- Turns a brake's worm wheel, driven by a clutch or a 12 mm socket; slides 0.7 mm towards +x under brake torque.
- Datum: shaft axis, x 0 opposite the wheel's axis.
- Wheel: 24 right-hand teeth, axis 41.5 mm away, reference diameter 57.3 mm, gaps 3.95 mm, flanks 25 degrees; 57 kN thrust.
- Housing: 30 mm bore, x -22 to a thrust shoulder at 10.7; 16 mm bore to 19.5. The shaft enters from -x.
- Spring seat at x 20, pushing 1.66 kN.
- Pinion and wrap spring, 21.6 mm inside, x -44 to -22.
- Clutch ring: 14 mm hole; cone from radius 9.1 mm at x -45.8, rising 35 degrees towards +x, with 64 serrations, as cut by an 82 degree pointed cutter held parallel to the axis.
- End cap: 14 mm bore, x -55.5 to -51.3, sealed by O-ring 11.5 x 1.5; socket room outside it.
- Up to 25 Nm by hand.
- 100,000 a year.

The wheel's pitch asks for a lead of 7.5 mm. With one start on 25.7 mm the lead angle is 5.3 degrees, low enough for greased steel to hold the load. Worm, cone and journals need hard surfaces, so the shaft is 16MnCr5, turned, cut, carburised and ground.

The worm is 23 mm long. Its 29.95 mm tips run in the housing's bore, which keeps the separating force from bending the shaft. Its end face meets the shoulder after 0.7 mm.

The journals get smaller towards both ends, so the shaft goes in from one side and the clutch slides on after it. The hexagon's corners are turned down to 13.4 mm to pass the 14 mm holes. An 8 mm run-out beside the worm frees the tool.

The O-ring's groove is 11.6 mm across, for 20% squeeze. It is the thinnest section, and sees 16 x 25,000 / (π x 11.6³) = 82 MPa in torsion.

The part in FreeCAD (millimetres):

```python
"""Worm shaft, built along z: z here is the brief's x."""

import FreeCAD as App
import Part
from FreeCAD import Vector
from math import cos, pi, radians, sin, sqrt, tan

CENTRES = 41.5
LEAD, TEETH, PRESSURE, BACKLASH = 7.5, 24, 25, 0.4  # one start
MODULE = LEAD / pi
WORM_D = 2 * CENTRES - MODULE * TEETH
HEX = 12
HEX_END = -65
HEX_BASE = -55.5
NECK_D, BODY_D, STUB_D, PLAY = 14, 21.4, 16, 0.05
GROOVE_X, GROOVE_W, GROOVE_D = -54.4, 2, 11.6  # for an O-ring 11.5 x 1.5
CONE_X, CONE_IN, CONE_SLOPE, SERRATIONS, VEE, CREST = -45.8, 9.1, 35, 64, 82, 0.06  # the serrations jump at 22 to 25 Nm
BODY_END = -21
WORM_FROM = -13
WORM_TO = 10
SHAFT_END = 20
CAVITY_D = 30

ORIGIN, Z = Vector(0, 0, 0), Vector(0, 0, 1)


def turned(profile):
    """Revolves a list of (radius, height) about the z axis."""
    points = [Vector(r, 0, z) for r, z in profile]
    return Part.Face(Part.makePolygon(points + points[:1])).revolve(ORIGIN, Z, 360)


def steepness(slope):
    """How steeply a serration's flank rises round the cone, where its root has that slope."""
    return sqrt(tan(radians(VEE / 2)) ** -2 - slope ** 2)


def cone(r, side):
    """The height of the serrations' roots at radius r: side 1 on the shaft, -1 on the clutch ring. Crests stay CREST short of the other's roots."""
    slope = tan(radians(CONE_SLOPE))
    return (r - CONE_IN) * slope + side * pi * r / (2 * SERRATIONS) * steepness(slope)


def serration(side):
    """The vee that a pointed tool leaves along one root."""
    start, end, high = CONE_IN - 1, BODY_D / 2 + 1, 0.6
    root, rise = cone(start, side), cone(end, side) - cone(start, side)
    half = high / steepness(rise / (end - start))
    section = Part.makePolygon([
        Vector(start, 0, root),
        Vector(start, -half, root - side * high),
        Vector(start, half, root - side * high),
        Vector(start, 0, root),
    ])
    return Part.Face(section).extrude(Vector(end - start, 0, rise))


WORM_TIP, WORM_ROOT = (CAVITY_D - PLAY) / 2, WORM_D / 2 - 1.25 * MODULE
WORM_GAP = (LEAD + BACKLASH) / 2 - 2.5 * MODULE * tan(radians(PRESSURE))  # width of the groove's floor
NECK_R, STUB_R, HEX_R, RUN_OUT_R = NECK_D / 2 - PLAY, (STUB_D - PLAY) / 2, 6.7, WORM_ROOT - 0.1
SHAFT_CONE = [(r, CONE_X + cone(r, -1) + CREST) for r in (CONE_IN - 0.1, BODY_D / 2)]
HEX_BLANK = [(0, HEX_END), (HEX_R - 0.7, HEX_END), (HEX_R, HEX_END + 0.7), (HEX_R, HEX_BASE), (0, HEX_BASE)]
SHAFT = [(0, HEX_BASE), (HEX_R, HEX_BASE), (NECK_R, HEX_BASE + 0.3), (NECK_R, SHAFT_CONE[0][1]), *SHAFT_CONE,
         (BODY_D / 2, BODY_END), (RUN_OUT_R, BODY_END), (RUN_OUT_R, WORM_FROM), (WORM_TIP, WORM_FROM),
         (WORM_TIP, WORM_TO - 0.5), (WORM_TIP - 0.5, WORM_TO), (STUB_R, WORM_TO), (STUB_R, SHAFT_END - 0.6), (STUB_R - 0.6, SHAFT_END), (0, SHAFT_END)]

flare = (WORM_TIP + 0.5 - WORM_ROOT) * tan(radians(PRESSURE))
section = Part.makePolygon([
    Vector(WORM_ROOT, 0, -WORM_GAP / 2),
    Vector(WORM_TIP + 0.5, 0, -WORM_GAP / 2 - flare),
    Vector(WORM_TIP + 0.5, 0, WORM_GAP / 2 + flare),
    Vector(WORM_ROOT, 0, WORM_GAP / 2),
    Vector(WORM_ROOT, 0, -WORM_GAP / 2),
])
helix = Part.Wire(Part.makeLongHelix(LEAD, 4 * LEAD, WORM_D / 2, 0).Edges)  # four turns run clear of the worm at both ends
groove = helix.makePipeShell([section], True, True)  # solid, Frenet
groove = groove.rotated(ORIGIN, Z, 180).translated(Vector(0, 0, -2.25 * LEAD))

shaft = turned(SHAFT).cut(groove)

seat = Vector(0, 0, GROOVE_X)
shaft = shaft.cut(
    Part.makeCylinder(NECK_D, GROOVE_W, seat).cut(Part.makeCylinder(GROOVE_D / 2, GROOVE_W, seat))
)

corner_r = HEX / cos(pi / 6) / 2
corners = [Vector(corner_r * cos(k * pi / 3), corner_r * sin(k * pi / 3), HEX_END) for k in range(6)]
hexagon = Part.Face(Part.makePolygon(corners + corners[:1])).extrude(Vector(0, 0, HEX_BASE - HEX_END))
blank = turned(HEX_BLANK).rotated(ORIGIN, Z, 30)  # puts the seam on a flat, so that it splits no corner
shaft = shaft.fuse(blank.common(hexagon))

vee = serration(1).translated(Vector(0, 0, CONE_X))
vees = [vee.rotated(ORIGIN, Z, 360 * k / SERRATIONS) for k in range(SERRATIONS)]

result = shaft.cut(vees)
Part.show(result)
```
